Design the top closure of a 20 t hydraulic jack. It clamps the oil reservoir and guides the ram. Heights are from the upper face of the reservoir's packing.

- Packing: 78.3 to 84.3 mm across, to be clamped with 10 kN. Below it the reservoir has a 78.6 mm opening.
- Cylinder: outside thread M70 x 2, 14.5 mm long, ending 3.9 mm below the datum. Under the thread it widens to 75 mm, at a shoulder 21.55 mm below the datum. Neither its end nor this shoulder may touch the closure.
- Ram: 53 mm, ground, sealed by an O-ring of 52.5 x 3 mm. Its top stands 16 mm above the datum when down; stay below that.
- At full lift a bush, 58 mm across its top, must be stopped 2.9 mm below the datum.
- Tightened to 150 Nm with a spanner. Used outdoors.
- 20,000 a year, from a foundry and machine shop.

Ductile iron suits a part that is thread, guide and spanner head at once. It is sand cast with its hexagon, which has 2 degrees of draft and needs no milling. Bore, groove and thread are then cut in one chucking, so the ram's guide runs true to the cylinder.

A 78 mm skirt passes the reservoir's opening and carries the M70 x 2 thread, with a 4 mm wall. It is 19 mm long and so ends 2.55 mm above the cylinder's shoulder. The 85 mm flange covers the packing. Inside, a face 2.9 mm below the datum stops the bush and leaves 1 mm to the cylinder's end, so the clamping force all goes into the packing. A relief behind the thread gives the tool room.

The ram runs in a 53.1 mm bore. The O-ring's groove is 58 mm across, which squeezes the 3 mm cord to 2.5 mm. The hexagon is 76 mm across flats, and the top ends at 15.5 mm, just below the ram's.

CAD program (CadQuery, mm):

```python
"""Cap."""

import math

import cadquery as cq

STROKE = 162  # the ram's travel; a bypass in the cylinder lets the oil out 2 before the end, which spares the cap its thrust
RUN = 0.1
RELIEF_OVER = 0.6
DRAFT = 2
SEAT_Z = 39
FLOOR_Z = 24
SUMP_H = 2.5
RELIEF_W = 3.15
RAM_D = 53
CLIP_Z = 3
CLIP_W = 1.6
SEAL_H = 7
BUSH_H = 16
TOP_THREAD = 70
SHELL_H = 172
PACKING_T = 1.5
FLANGE_D = 85
FLANGE_H = 6
HEX_AF = 76
HEX_H = 9.5
SKIRT_D = 78
SKIRT_H = 19
CAP_GROOVE_D = 58
CAP_GROOVE_W = 4.15
CAP_GROOVE_Z = 0.5
SHELL_Z = SEAT_Z + PACKING_T
CAP_Z = SHELL_Z + SHELL_H + PACKING_T
SEAL_Z = CLIP_Z + CLIP_W
PISTON_H = SEAL_Z + SEAL_H + BUSH_H
SUMP_Z = FLOOR_Z - SUMP_H
RAM_Z = SUMP_Z + PISTON_H
CAP_STOP = RAM_Z + STROKE - CAP_Z
CAP_TOP = FLANGE_H + HEX_H
CAP_OUTLINE = [(SKIRT_D - 2, -SKIRT_H), (SKIRT_D, 1 - SKIRT_H), (SKIRT_D, 0), (FLANGE_D - 1, 0), (FLANGE_D, 0.5), (FLANGE_D, FLANGE_H)]
CAP_INSIDE = [(TOP_THREAD, -SKIRT_H), (TOP_THREAD, CAP_STOP), (RAM_D + RUN + 1, CAP_STOP), (RAM_D + RUN, CAP_STOP + 1), (RAM_D + RUN, CAP_TOP - 0.5), (RAM_D + RUN + 1, CAP_TOP)]


def solid_half(points):
    """Half a section through (diameter, height) points, closed along the axis, to revolve about z."""
    outline = [(0, points[0][1]), *[(d / 2, z) for d, z in points], (0, points[-1][1])]
    return cq.Workplane("XZ").polyline(outline).close()


def make_cap_hexagon():
    envelope = solid_half(
        [(FLANGE_D - 0.5, FLANGE_H), (FLANGE_D - 1, CAP_TOP - 4), (HEX_AF - 2, CAP_TOP)]
    ).revolve(360, (0, 0, 0), (0, 1, 0))
    return (
        cq.Workplane("XY", origin=(0, 0, FLANGE_H))
        .polygon(6, HEX_AF / math.cos(math.pi / 6))
        .extrude(HEX_H, taper=DRAFT)
        .intersect(envelope)
    )


inside = solid_half(CAP_INSIDE).revolve(360, (0, 0, 0), (0, 1, 0))
relief = (
    cq.Workplane("XY", origin=(0, 0, CAP_STOP - RELIEF_W))
    .circle((TOP_THREAD + RELIEF_OVER) / 2)
    .extrude(RELIEF_W)
)
groove = (
    cq.Workplane("XY", origin=(0, 0, CAP_GROOVE_Z))
    .circle(CAP_GROOVE_D / 2)
    .extrude(CAP_GROOVE_W)
)

cap = (
    solid_half(CAP_OUTLINE)
    .revolve(360, (0, 0, 0), (0, 1, 0))
    .union(make_cap_hexagon())
    .cut(inside)
    .cut(relief)
    .cut(groove)
)

result = cap
```
